This cover closes the back of a bench-top laboratory tower. Measure from the tower's vertical axis at bench height: x right, y rearward, z up.

It is fixed to the frame's rear face at y = 87.0, which has M3 nuts at x = -6 and 52, z = 140 and 478. Other screws stand up to 2.0 mm off that face. The frame, x = -30.5 to 62.5, with its rear corners rounded to 3 mm, runs on down past your lower edge at z = 66.

The front covers end at y = 82. Above z = 241 their left side is at x = -85, with its inner face at -82.5. That side is tall and unsupported, so hold it in line. Below, the left side is at x = -35.9. On the right, the door's edge stops at y = 50.4, x = 67.8, and you close the gap behind it up to z = 504. The top is at 509.

Keep y under 100. Boards lie inside, so use a flame-retardant material. Volume: 4,000 a year.

This is a shallow tray with one deep side, moulded in PC-ABS V0 with 2.5 mm walls. Its rim is at y = 82.3, 0.3 mm behind the front covers. The back's outside is at y = 92 and its inside at 89.5, which clears the frame's other screws by 0.5 mm.

The four screws sit in 7.2 mm wells with 2 mm floors that stand on the frame, so tightening doesn't bow the back and the heads lie below the surface.

The right wall runs forward to y = 51, leaving 0.6 mm to the door. It is 31 mm deep, so it leans with the pull, and the mould's halves cross its free edges on slants of at least 3 degrees.

Three ribs, at z = 280, 375 and 470, reach 2.5 mm past the rim, 0.3 mm inside the left front cover. They keep that tall side from bowing inward. A notch in the lower wall lets the frame through. At its rear left corner it stops at the bevelled wall's inner face, which clears the frame's rounded corner by 0.2 mm. A square corner would cut into that wall, and leave 0.5 mm of its 2.5 mm from z = 66 to 72.

CAD program (CadQuery, mm):

```python
"""Rear cover."""

import math
import cadquery as cq

WALL = 2.5  # covers
DRAFT = 0.6  # mouldings, degrees
LEAN = math.tan(math.radians(DRAFT))
SEAM = 0.3  # between covers
SHUT_OFF, EDGE_BEVEL = 3, 25  # degrees: the least slant on which mould halves meet, and the bevel that lets them cross a wall's free edge on that slant
SLANT = math.tan(math.radians(SHUT_OFF))
ROOT_R = 1.2
SHEET = 1.52  # frame and brackets; also their inside bend radius
HEIGHT = 510
SEAM_Y = 82  # where the front covers end
REAR_Y = 92
RIGHT_X = 67.5
FLANK = [(-32.4, 21), (-35.3, 23), (-35.9, SEAM_Y)]  # left side of the column, with its step
NOSE_Z = 160
STRIP_Z = 504  # top of the lower cover
LEG_Z = 66
HOUSING_Z0, HOUSING_Z1 = 242.5, 508  # upper cover, at its front corner
HOUSING_CORNER = (-59.5, -30)
HOUSING_X = -85
REAR_SCREWS = [(x, z) for x in (-6, 52) for z in (140, 478)]
REAR_RIBS_Z = (280, 375, 470)
REAR_SIDE_Y = 51  # how far the rear cover comes forward on the right
WELL_D = 7.2  # recess for a cover screw
THIN = 2  # floors and walls of the screws' wells
FRAME_LEFT = -30.5
FRAME_RIGHT = 61
WEB_Y = 85.5
CLEAR_M3 = 3.4
UP = (0, 0, 1)
LEFT = (-1, 0, 0)


def level(z):
    """Sketch in x, y; depth runs up."""
    return cq.Workplane("XY", origin=(0, 0, z))


def front(y):
    """Sketch in x, z; depth runs to the front."""
    return cq.Workplane("XZ", origin=(0, y, 0))


def side(x):
    """Sketch in y, z; depth runs to the right."""
    return cq.Workplane("YZ", origin=(x, 0, 0))


def block(y, x0, x1, z0, z1, depth, taper=0):
    """A rectangle extruded from y; with a taper it narrows on its way."""
    return front(y).moveTo((x0 + x1) / 2, (z0 + z1) / 2).rect(x1 - x0, z1 - z0).extrude(depth, taper=taper)


def wells(y, d):
    """Round recesses at the cover's screws, widening from y to the rear."""
    cone = cq.Solid.makeCone(d / 2, d / 2 + 5 * LEAN, 5, cq.Vector(0, 0, 0), cq.Vector(0, 0, -1))
    return front(y).pushPoints(REAR_SCREWS).eachpoint(lambda loc: cone.moved(loc), True)


def edge_bevel(start, end, inward, into):
    """Taken off a free edge that runs along the mould's pull, inward of the slanted line on which the halves cross it."""
    start, inward = cq.Vector(*start), cq.Vector(*inward)
    along = cq.Vector(*end) - start
    plane = cq.Plane(start - along.normalized(), inward - inward.projectToLine(along), along)
    way, slope = math.copysign(1, plane.yDir.dot(cq.Vector(*into))), math.tan(math.radians(EDGE_BEVEL))
    points = [(-1, -way * slope), (2 * WALL, way * 2 * WALL * slope), (2 * WALL, -way), (-1, -way)]
    return cq.Workplane(plane).polyline(points).close().extrude(along.Length + 2)


def falling(z, y):
    """The height at y of a face that leans down toward the rear from z at the front corner."""
    return z - (y - HOUSING_CORNER[1]) * LEAN


def rising(z, y):
    return z + (y - HOUSING_CORNER[1]) * LEAN


def rear_body(depth, inset=0):
    """Housing and column together, narrowing to the rear."""
    low, high = falling(HOUSING_Z0, SEAM_Y), rising(HOUSING_Z1, SEAM_Y)
    right, top = RIGHT_X - inset, high - inset
    housing = block(SEAM_Y, HOUSING_X + inset, right, low + inset, top, -depth, DRAFT)
    column = block(SEAM_Y, FLANK[2][0] + inset, right, LEG_Z + inset, top, -depth, DRAFT)
    return housing.union(column)


def rear_bevel(wall=0):
    """Takes the corner off the column's rear left edge."""
    x, y, top = FLANK[2][0], SEAM_Y + 1.2 - 1.5 * wall, falling(HOUSING_Z0, SEAM_Y) - 1 + wall
    corner = level(LEG_Z - 5).polyline([(x - 4.5, y - 5), (x + 13.5, y + 15), (x - 4.5, y + 15)]).close().extrude(HEIGHT)
    return corner.intersect(block(100, -60, 0, 0, top, 40, DRAFT))


def rear_cover_skin():
    return (
        rear_body(REAR_Y - SEAM_Y)
        .faces(">Y")
        .edges()
        .fillet(5)
        .cut(rear_bevel())
        .cut(wells(WEB_Y + SHEET + THIN, WELL_D))
    )


def frame_notch():
    """It stops at the bevelled wall's inner face, and so leaves that wall whole."""
    depth = WEB_Y + SHEET - SEAM_Y + 1
    spread = depth * SLANT
    notch = block(
        WEB_Y + SHEET + SEAM - depth,
        FRAME_LEFT - 1 - spread,
        FRAME_RIGHT + SHEET + 1 + spread,
        55 - spread,
        LEG_Z + 6 + spread,
        -depth,
        SHUT_OFF,
    )
    return notch.cut(rear_bevel(WALL))


def rear_side_parting():
    """The halves cross the right wall's lower end from the inside of its root to the outside of its tip; at its upper end they run down its outside."""
    reach = SEAM_Y + SEAM - REAR_SIDE_Y
    return (RIGHT_X - WALL - SEAM * LEAN, SEAM_Y + SEAM, STRIP_Z), (RIGHT_X + (reach - SEAM) * LEAN, REAR_SIDE_Y, STRIP_Z - reach * SLANT)


def rear_side_wall():
    (inner, rim, top), (outer, tip, dropped) = rear_side_parting()
    low = [LEG_Z + (y - SEAM_Y) * LEAN for y in (rim, tip)]
    plan = [(inner, rim), (inner + WALL, rim), (outer, tip), (outer - WALL, tip)]
    profile = [(rim, low[0]), (rim, top), (tip, top - (rim - tip) * LEAN), (tip, low[1])]
    return (
        level(LEG_Z - 5)
        .polyline(plan)
        .close()
        .extrude(HEIGHT)
        .intersect(side(inner - 1).polyline(profile).close().extrude(2 * WALL))
        .cut(edge_bevel((inner, rim, low[0]), (outer, tip, low[1]), LEFT, UP))
        .cut(edge_bevel((inner + WALL, rim, top), (outer, tip, dropped), UP, LEFT))
    )


rim, floor, seat = SEAM_Y + SEAM, REAR_Y - WALL, WEB_Y + SHEET

room = (
    rear_body(floor - SEAM_Y, WALL)
    .faces(">Y")
    .edges()
    .fillet(5 - WALL)
    .cut(rear_bevel(WALL))
)
room = room.edges(cq.selectors.NearestToPointSelector((FLANK[2][0] + 8, floor, NOSE_Z))).fillet(ROOT_R)
room = room.cut(wells(seat, WELL_D + 2 * THIN))
room = (
    room.faces(">Y")
    .edges("%CIRCLE")
    .filter(lambda e: e.radius() > WELL_D / 2)
    .fillet(ROOT_R)
    .union(frame_notch())
)

cover = (
    rear_cover_skin()
    .cut(room)
    .cut(block(rim, -200, 200, -100, 700, 20))
    .union(rear_side_wall())
)
for z in REAR_RIBS_Z:  # they reach into the upper cover and hold its side in line
    cover = cover.union(
        block(floor + 0.5, HOUSING_X + WALL - 1, HOUSING_X + WALL + 5, z - 0.8, z + 0.8, floor + 0.5 - rim, DRAFT)
    ).union(block(rim, HOUSING_X + WALL + SEAM, HOUSING_X + WALL + 4.5, z - 0.7, z + 0.7, WALL))
cover = cover.cut(front(seat).pushPoints(REAR_SCREWS).circle(CLEAR_M3 / 2).extrude(-THIN))

result = cover
```
